Bottom half of a toy quadcopter's X-shaped body; 120 g flying. Datum: centre of the rotor square, z above the floor, tail toward +y, in mm.

- Upper shell: meets at z 45.5. Fourteen 1.4 screws from below: (±33.4, ±33.4), (±28.5, 0), and two an arm, 98 out and 6.5 either side. At the first six its bosses end at z 50.
- Rotor axes (±81, ±81). Each motor holder rests at z 45.5 and has two 1.4 pegs below, 2.6 long, 11.7 either side across the arm. Its gear is 19.3 across, the pinion 10.8 inboard; lowest point z 35.7.
- Cell 25 x 42 x 9, drawn out at the tail. Door pin, 1 thick, at (-16.2, 33.6).
- Flight board: underside z 45, screws (±12, ±17).
- Skids: seats z 31, screws (±31.2, ±39.6). Camera: z 27.5, screws (±17.6, 9).
- A light lens in each arm, 66.5 to 92 out, 6.6 wide.
- Power switch, 5.7 x 11.5 x 5, at (20.6, -8), knob down; camera's socket, 3.6 x 6.9 x 6.4, at (-20.6, 0.5), plugged from below. Both stand on z 32.
- Survives a 0.5 m fall. 100,000 a year.

Everything in the aircraft hangs on this shell, yet it has to fly. I mould it in PP, light and tough, with a 0.75 mm wall.

The mould parts at the seam, so posts, wells and ribs all run along z. Only the cell's bay lies across, and a slide toward the tail forms it. The bay is 25.6 x 9.45 mm at its inner end and widens toward the mouth by 0.6° a side, so the cell slides freely.

A drafted cup under each pod takes the gears. Its floor lies at z 35.05, 0.65 mm under the lowest point. The holder's pegs press into 1.34 mm holes with a lead-in.

The closing screws sit deep in 3.3 mm wells and bear on 1.1 mm floors close to the joint, so 5 and 6 mm screws do. The wells at (±33.4, ±33.4) are open below and can locate the skids' legs. Board posts rise from the bay's roof, which puts the board above the cell.

CAD program (CadQuery, mm):

```python
"""Lower shell."""

import math
import cadquery as cq

ROTOR_SQUARE = 162
ARM = ROTOR_SQUARE / math.sqrt(2)            # centre to rotor axis
ARM_ANGLES = (-45, -135, 135, 45)            # front left, front right, rear right, rear left; the nose points to -y
DRAFT = 1.0
SEAM_Z = 45.5
WALL = 0.75
POD_R, POD_TOP, POD_KEEL = 14, 55.5, 37.7
CUP_R, CUP_NOSE_R, CUP_Z = 11.9, 5.9, 34.3   # gear cup under each pod
ARM_ROWS = [
    (0, 25.2, 25.2, 64.6, 4.4, 30, 3), (3, 29.6, 21.6, 64.6, 4, 30, 2.9), (9, 35.3, 18.9, 64.4, 3.3, 30.1, 2.7),
    (19, 42, 16.9, 63.9, 2.7, 30.4, 2.4), (32, 49, 15.4, 62.8, 2.3, 31.2, 2.1), (45, 56, 14.1, 61.2, 2.1, 32.5, 2),
    (57, 63, 13, 59.6, 2.1, 34.1, 2), (67, 70, 12.1, 58.4, 2.1, 35.5, 2), (76, 77, 11.3, 57.4, 2.2, 36.7, 2),
    (84, 84, 10.7, 56.6, 2.2, 37.7, 2.1), (90.5, 90.5, 10.4, 56, 2.4, 38.3, 2.2), (96, 96, 10.5, 55.7, 2.7, 38.5, 2.4),
    (100.7, 100.7, 11, POD_TOP, 3.1, 38.3, 2.8), (104.7, 104.7, 11.9, POD_TOP, 3.6, 38, 3.3), (108.2, 108.2, 13, POD_TOP, 4.1, 37.8, 3.8),
    (111.5, 111.5, 13.7, POD_TOP, 4.5, POD_KEEL, 4.1), (ARM, ARM, POD_R, POD_TOP, 4.6, POD_KEEL, 4.2)]
DRAINS = [(ARM + 12.5, 0, 1.1, 3.4, 44), (79, 8.9, 1.8, 1.1, 43.6), (61.5, 7.4, 4, 1.1, 39.5)]      # slits in the lower shell: place, size, top
PILOT_D, CLEAR_D, BOSS_D, WELL_D, WELL_FLOOR = 1.1, 1.6, 3.1, 3.3, 1.1
POD_SCREW = (98, 6.5)                        # along and across the arm; they also clamp the motor holder
LEG_XY = 33.4                                # skid leg, under the middle of each arm
WAIST_SCREW_X, POST_Z = 28.5, 50
WIRE_RIB_U = 57
RIB = 1.15
MODULE = 0.3
PINION_TEETH = 9
WHEEL_TEETH = 63
CENTRES = MODULE * (PINION_TEETH + WHEEL_TEETH) / 2
WING_R = (10.4, 12.9)
WING_PEG_R, WING_PEG_D, WING_PEG_LENGTH = 11.7, 1.4, 2.6      # a peg under each wing is pressed into the lower shell
FOOT_Z = 31
FOOT_SCREW = (31.2, 39.6)
FAIRING = [(26.4, 27), (37, 27), (47.5, 40), (42, 47), (26.4, 45.5)]
LENS_U = (66.5, 92)
LENS_WIDTH = 6.6
LENS_Z = 42
LENS_WALL = 1.05
LENS_SCREW_U, LENS_PEG_U, LENS_PEG_D = 63.4, 94.8, 1.3
BELLY_Z, ROOF_Z, BAY_Y, BAY_HALF, BAY_Z, BAY_DRAFT = 27.5, 40.1, (-18.5, 35.4), 12.8, (29.05, 38.5), 0.6
MOUTH_X, MOUTH_Z = (-18.8, 14.8), (28.5, 39.1)      # the door's rebate: the hinge and the open door stand beside the cell's way
DOOR_Y = 32
DOOR_THICK = 1.6
HINGE_AT, HINGE_D, HINGE_Z = (-16.2, DOOR_Y + DOOR_THICK), 1, (27.7, 41.7)
LATCH_X = (-8, 12.4)
BARB_WIDTH = 4.4
BARB_Y = 33.8
SWITCH_AT, SWITCH_BODY, SWITCH_KNOB, SWITCH_TRAVEL = (20.6, -8), (5.7, 11.5, 5), (2, 4.8), 3      # miniature slide switch, pins 3 apart
SOCKET_AT, SOCKET_BODY, SEAT_Z = (-20.6, 0.5), (3.6, 6.9, 6.4), 32      # the camera's socket in the belly
SEATED = ((SWITCH_AT, SWITCH_BODY), (SOCKET_AT, SOCKET_BODY))
BOARD_Z = 45
BOARD_HOLES = (12, 17)
SUPPLY_HOLE, SUPPLY_HOLE_AT, GRIP_AT = (8, 6), (0, 27), (8.5, 22.5)      # the supply lead's plug passes the hole
SUPPLY_WIRE = 1.2
CAMERA_EAR = (17.6, 9)


def polar(r, angle):
    return cq.Vector(r * math.cos(math.radians(angle)), r * math.sin(math.radians(angle)), 0)


def lean(height, angle=DRAFT):
    return abs(height) * math.tan(math.radians(angle))


def arms(*shapes):
    """Shapes drawn on the arm along +X, on all four arms."""
    return [s.rotate((0, 0, 0), (0, 0, 1), a) for a in ARM_ANGLES for s in shapes]


def corners(x, y):
    return [(i * x, j * y) for i in (1, -1) for j in (1, -1)]


def post(at, d, root, tip, draft=0.6):
    """A round post or core pin along Z: d at its tip, thicker toward its root."""
    base, way = cq.Vector(at[0], at[1], root), cq.Vector(0, 0, 1 if tip > root else -1)
    if not draft:
        return cq.Solid.makeCylinder(d / 2, abs(tip - root), base, way)
    return cq.Solid.makeCone(d / 2 + lean(tip - root, draft), d / 2, abs(tip - root), base, way)


def pilot(at, d, mouth, end):
    """The hole for a tapping screw, with draft for its core pin."""
    return post(at, d + 0.06 - 2 * lean(end - mouth, 0.6), mouth, end)


def outline(points, r=0):
    face = cq.Face.makeFromWires(cq.Wire.makePolygon([cq.Vector(x, y, 0) for x, y in points], close=True))
    return face.fillet2D(r, face.Vertices()) if r else face


def oblong(width, length, r=0, at=(0, 0)):
    """A rectangle with round corners, as a face."""
    return outline([(at[0] + i * width / 2, at[1] + j * length / 2) for i, j in ((-1, -1), (1, -1), (1, 1), (-1, 1))], r)


def teardrop(r1, x2, r2):
    """Two circles on the X axis (the first at the origin, x2 left of it) and their common tangents, as a face."""
    a = math.degrees(math.acos((r2 - r1) / -x2))
    p = [polar(r1, t) for t in (-a, 0, a)]
    q = [cq.Vector(x2, 0, 0) + polar(r2, t) for t in (a, 180, -a)]
    return cq.Face.makeFromWires(cq.Wire.assembleEdges([
        cq.Edge.makeThreePointArc(*p), cq.Edge.makeLine(p[2], q[0]),
        cq.Edge.makeThreePointArc(*q), cq.Edge.makeLine(q[2], p[0])]))


def drafted(face, root, tip, draft=DRAFT):
    """A face of the XY plane, set at height root and drawn to height tip, narrowing by the draft."""
    solid = cq.Solid.extrudeLinear(face, cq.Vector(0, 0, abs(tip - root)), draft)
    return (solid if tip > root else solid.mirror("XY")).translate(cq.Vector(0, 0, root))


def quarter(fullness, rounding, count=12):
    """A quarter of a full ellipse from rim (1, 0) to crown (0, 1), at even steps, with draft at the rim."""
    turns = [k * math.pi / 800 for k in range(401)]
    rise = [math.sin(t) ** rounding for t in turns]
    fine = [cq.Vector(max(math.cos(t), 0) ** (2 / fullness) * (1 - 0.03 * h), h, 0) for t, h in zip(turns, rise)]
    run = [0]
    for a, b in zip(fine, fine[1:]):
        run.append(run[-1] + (b - a).Length)
    points = [cq.Vector(1, 0, 0)]
    for k in range(1, count):
        s = run[-1] * k / count
        i = max(j for j, length in enumerate(run) if length <= s)
        points.append(fine[i] + (fine[i + 1] - fine[i]) * ((s - run[i]) / (run[i + 1] - run[i])))
    return [*points, cq.Vector(0, 1, 0)]


def flank(wall=0):
    """One side of an arm's skin below the seam, or the face that lies a wall inside it, and its last section."""
    net = []
    for spine, along, across, _, _, height, fullness in ARM_ROWS:
        curve = quarter(fullness, 1 - 0.4 * max(along - 96, 0) / (ARM - 96))
        net.append([cq.Vector(spine + (along - spine) * p.x, across * p.x, SEAM_Z + (height - SEAM_Z) * p.y) for p in curve])
    if wall:
        skin = flank()[0]
        inward = wall * math.copysign(1, skin.normalAt(net[6][6]).z)
        net = [[p + skin.normalAt(p).normalized() * inward for p in row] for row in net]
        net[0] = [cq.Vector((p.x + p.y) / 2, (p.x + p.y) / 2, p.z) for p in net[0]]
        net[-1] = [cq.Vector(ARM, p.y, p.z) for p in net[-1]]
        for row in net:
            row[0].z, row[-1].y = SEAM_Z, 0
        net[0][-1].x = 0
    sections = [cq.Edge.makeSpline(row, parameters=list(range(len(row)))) for row in net]
    loft = cq.Solid.makeLoft([cq.Wire.assembleEdges([s]) for s in sections])
    return [f for f in loft.Faces() if f.geomType() != "PLANE"][0], sections[-1]


def hull(wall=0):
    """The X-shaped body below the seam: four arms that flow into each other and end in round pods."""
    skin, last = flank(wall)
    centre = cq.Vector(ARM, 0, SEAM_Z)
    profile = cq.Face.makeFromWires(cq.Wire.assembleEdges([
        last, cq.Edge.makeLine(last.endPoint(), centre), cq.Edge.makeLine(centre, last.startPoint())]))
    pod = cq.Solid.revolve(profile, 180, cq.Vector(ARM, 0, 0), cq.Vector(ARM, 0, -1))
    end = [f for f in pod.Faces() if f.geomType() != "PLANE"]
    faces = arms(skin, skin.mirror("XZ"), *end)
    rim = [e for f in faces for e in f.Edges() if e.Length() > 1 and all(abs(e.positionAt(t).z - SEAM_Z) < 1e-3 for t in (0, 0.5, 1))]
    lid = cq.Face.makeFromWires(cq.Wire.combine(rim, 1e-3)[0])
    return cq.Solid.makeSolid(cq.Shell.makeShell([*faces, lid])).fix()


def arm_hull(wall=0):
    """The same body, with an arm along +X."""
    return hull(wall).rotate((0, 0, 0), (0, 0, 1), 45)


def within(body, shapes):
    """Bosses and ribs, ended inside the wall."""
    return [s for shape in shapes for s in shape.intersect(body).Solids()]


def shell_screws():
    """Each screw that closes the shell: place, height of the lower post's top."""
    along, across = POD_SCREW
    pod = [polar(along, a) + polar(s * across, a + 90) for a in ARM_ANGLES for s in (1, -1)]
    waist = [(s * WAIST_SCREW_X, 0) for s in (1, -1)]
    return [((p.x, p.y), SEAM_Z) for p in pod] + [(at, POST_Z) for at in corners(LEG_XY, LEG_XY) + waist]


def wire_way(u, mouth, floor, z_mouth, z_floor):
    """A notch through a rib that stands across the arm."""
    points = [(-mouth, z_mouth), (mouth, z_mouth), (floor, z_floor), (-floor, z_floor)]
    return cq.Workplane("YZ", origin=(u - 2, 0, 0)).polyline(points).close().extrude(4).val()


def wing_ribs(root, tip):
    """The ribs on a pod's wall that brace the sockets for the motor holder's pegs."""
    return [drafted(oblong(RIB - 0.1, 6, at=(ARM, s * (WING_R[0] + 3))), root, tip, 0.55) for s in (1, -1)]


def wing_pegs(x=0):
    return [(x, s * WING_PEG_R) for s in (1, -1)]


def gear_cup(wall=0):
    cup = drafted(teardrop(CUP_R - wall, -CENTRES, CUP_NOSE_R - wall), 41 + wall, CUP_Z + wall, 3)
    return cq.Workplane(obj=cup).faces("<Z").edges().fillet(1.8 - wall).val().translate(cq.Vector(ARM, 0, 0))


def fairings(wall=0):
    """The seats of the skids' feet, which run out along the arms."""
    plan = outline(FAIRING)
    if wall:
        plan = cq.Face.makeFromWires(plan.outerWire().offset2D(-wall, "intersection")[0])
    seat = drafted(plan.fillet2D(4.2 - wall, plan.Vertices()), 40 + wall, FOOT_Z + wall, 9)
    return [s for half in (seat, seat.mirror("XZ")) for s in (half, half.mirror("YZ"))]


def bay_box(root, tip, end=BAY_Y[1]):
    """The outside of the battery bay and of the door's frame, between two heights."""
    front, half, frame = BAY_Y[0] - WALL - 0.15, BAY_HALF + WALL + 0.12, DOOR_Y - WALL - 0.35
    rear, left, right = half + lean(frame - front, BAY_DRAFT), MOUTH_X[0] - WALL - 0.3, MOUTH_X[1] + WALL + 0.3
    return drafted(outline([(-half, front), (half, front), (rear, frame), (right, frame), (right, end), (left, end), (left, frame), (-rear, frame)], 0.7), root, tip, 0.6)


def bay_tunnel(end=50):
    """The room for the cell and the rebate for the door, open to the tail."""
    def tunnel(xs, zs, start, end):
        more = lean(end - start, BAY_DRAFT)
        plan = oblong(xs[1] - xs[0] + 2 * more, zs[1] - zs[0] + 2 * more, 0.3 + more, (sum(xs) / 2, sum(zs) / 2))
        return drafted(plan, -end, -start, BAY_DRAFT).rotate((0, 0, 0), (1, 0, 0), 90)
    return tunnel((-BAY_HALF, BAY_HALF), BAY_Z, BAY_Y[0], DOOR_Y).fuse(tunnel(MOUTH_X, MOUTH_Z, DOOR_Y - 0.1, end))


def seat_plans(more, r=0):
    """Round the power switch and round the camera's socket."""
    return [oblong(size[0] + 2 * more, size[1] + 2 * more, r, at) for at, size in SEATED]


def lower_skin():
    """The lower shell's outside: gear cups, skid seats, belly, and pads for the switch, the socket and the camera."""
    seats = [drafted(f, 37, SEAT_Z - 1.3) for f in seat_plans(1.4, 1)]
    pads = [post((s * CAMERA_EAR[0], CAMERA_EAR[1]), BOSS_D + 0.2, 35, BELLY_Z) for s in (1, -1)]
    return hull().fuse(*arms(gear_cup()), *fairings(), bay_box(38, BELLY_Z), *seats, *pads).clean()


def lower_room(wall=WALL):
    return hull(wall).fuse(*arms(gear_cup(wall)), *fairings(wall)).clean()


def peg_hole(at):
    """For a motor holder's peg, with a lead-in."""
    r, floor = WING_PEG_D / 2 - 0.03, SEAM_Z - WING_PEG_LENGTH - 0.3
    points = [(0, floor), (r - 0.03, floor), (r, SEAM_Z - 0.3), (r + 0.2, SEAM_Z), (0, SEAM_Z)]
    return cq.Workplane("XZ").polyline(points).close().revolve(360, (0, 0, 0), (0, 1, 0)).val().translate(cq.Vector(at[0], at[1], 0))


def lower_inside():
    """Bay, screw wells, posts and ribs inside the lower shell."""
    body = lower_room(WALL / 2)
    wells = []
    for at, top in shell_screws():
        well = post(at, WELL_D + 2 * WALL, FOOT_Z + 0.3, top)
        if abs(at[0]) == LEG_XY:
            wells.append(well)
        else:
            wells += within(body, [well]) + ([post(at, WELL_D + 2 * WALL, SEAM_Z, top)] if top > SEAM_Z else [])
    webs = [drafted(oblong(3.6, 4, at=(POD_SCREW[0], s * (POD_SCREW[1] + 2.6))), 37, SEAM_Z - 0.4) for s in (1, -1)]
    posts = [post((LENS_SCREW_U, 0), BOSS_D, 33, LENS_Z - LENS_WALL).cut(pilot((LENS_SCREW_U, 0), PILOT_D, 41.2, 36.6)), post((LENS_PEG_U, 0), 2.4, 37, LENS_Z - LENS_WALL)]
    rib = drafted(oblong(RIB - 0.1, 30, at=(WIRE_RIB_U, 0)), 30, SEAM_Z - 0.5, 0.5).cut(wire_way(WIRE_RIB_U, 3.7, 2.2, SEAM_Z, 41.4))
    peg = post((LENS_PEG_U, 0), LENS_PEG_D, LENS_Z - 2, LENS_Z + 1.4, 0)
    seats = [drafted(f, SEAT_Z - 1.1, SEAT_Z + size[2] - 1.2) for f, (_, size) in zip(seat_plans(1.1, 0.8), SEATED)]
    sockets = [post(at, BOSS_D - 0.2, 33, SEAM_Z).fuse(brace).cut(peg_hole(at)) for at, brace in zip(wing_pegs(ARM), wing_ribs(33, SEAM_Z - 0.4))]
    grip = [drafted(oblong(5, 1, at=(GRIP_AT[0], GRIP_AT[1] + s * (SUPPLY_WIRE / 2 + 0.46))), ROOF_Z - 0.5, ROOF_Z + 3.2) for s in (1, -1)]      # grips the supply wires against a pull on the plug
    bosses = [post(at, BOSS_D, FOOT_Z + 0.3, FOOT_Z + 5.4) for at in corners(*FOOT_SCREW)]
    bosses += [post((s * CAMERA_EAR[0], CAMERA_EAR[1]), BOSS_D - 0.1, 29, 34) for s in (1, -1)]
    bosses += [post(at, BOSS_D, ROOF_Z - 0.5, BOARD_Z).cut(pilot(at, PILOT_D, BOARD_Z + 0.2, ROOF_Z)) for at in corners(*BOARD_HOLES)]
    bosses += [post(HINGE_AT, BOSS_D - 0.2, ROOF_Z - 0.5, HINGE_Z[1])]
    ribs = within(body, [*arms(rib, *sockets), bay_box(29, ROOF_Z, 46)])
    return [*wells, *arms(*within(arm_hull(WALL / 2), [*webs, *posts]), peg), *ribs, *seats, *grip, *bosses]


def lower_pockets():
    """What is cored from above: the seats of switch and socket, the windows in the bay's roof, and the hinge pin's upper hole."""
    roof = [drafted(f, ROOF_Z + 1, BAY_Z[1] - 0.5, 0) for f in (oblong(17, 26, 3), oblong(*SUPPLY_HOLE, 1, SUPPLY_HOLE_AT))]
    seats = [drafted(f, SEAT_Z + 6, SEAT_Z) for f in seat_plans(0.2)]
    return [*roof, *seats, post(HINGE_AT, HINGE_D - 0.08, HINGE_Z[1], BAY_Z[1] - 0.5, 0)]


def lower_openings():
    """What is cored from below: screw wells and pilots, light windows, drains, and the holes for switch, camera plug, latch and hinge pin."""
    wells = [post(at, WELL_D, 27, top - WELL_FLOOR).fuse(post(at, CLEAR_D, top - 2, top, 0)) for at, top in shell_screws()]
    window = drafted(oblong(LENS_U[1] - LENS_U[0] + 0.3, LENS_WIDTH + 0.3, LENS_WIDTH / 2, (sum(LENS_U) / 2, 0)), 33, 40.4, 0)
    drains = [drafted(oblong(u_size, v_size, 0.5, (u, s * v)), 34, top, 0) for u, v, u_size, v_size, top in DRAINS for s in ((1, -1) if v else (1,))]
    pilots = [pilot(at, PILOT_D, FOOT_Z - 0.2, FOOT_Z + 5.4) for at in corners(*FOOT_SCREW)]
    pilots += [pilot((s * CAMERA_EAR[0], CAMERA_EAR[1]), PILOT_D, BELLY_Z - 0.2, 33) for s in (1, -1)]
    knob = drafted(oblong(SWITCH_KNOB[0] + 0.8, SWITCH_KNOB[0] + SWITCH_TRAVEL + 0.8, 0.3, SWITCH_AT), 29, SEAT_Z, 0)
    plug = drafted(oblong(SOCKET_BODY[0] - 0.6, SOCKET_BODY[1] - 1.4, 0.2, SOCKET_AT), 29, SEAT_Z, 0)
    latch = drafted(oblong(BARB_WIDTH + 0.8, 2.4, 0.3, (LATCH_X[1] - BARB_WIDTH / 2, BARB_Y - 1.1)), 26, BAY_Z[0], 0)
    return [*wells, *arms(window, *drains), *pilots, knob, plug, latch, post(HINGE_AT, HINGE_D - 0.08, 26, BAY_Z[0], 0)]


def make_lower_shell():
    shell = lower_skin().cut(lower_room()).clean()
    shell = shell.fuse(*lower_inside()).clean()
    shell = shell.cut(bay_tunnel()).clean()
    shell = shell.cut(*lower_pockets()).clean()
    shell = shell.cut(*lower_openings()).clean()
    return cq.Workplane(obj=shell)


result = make_lower_shell()
```
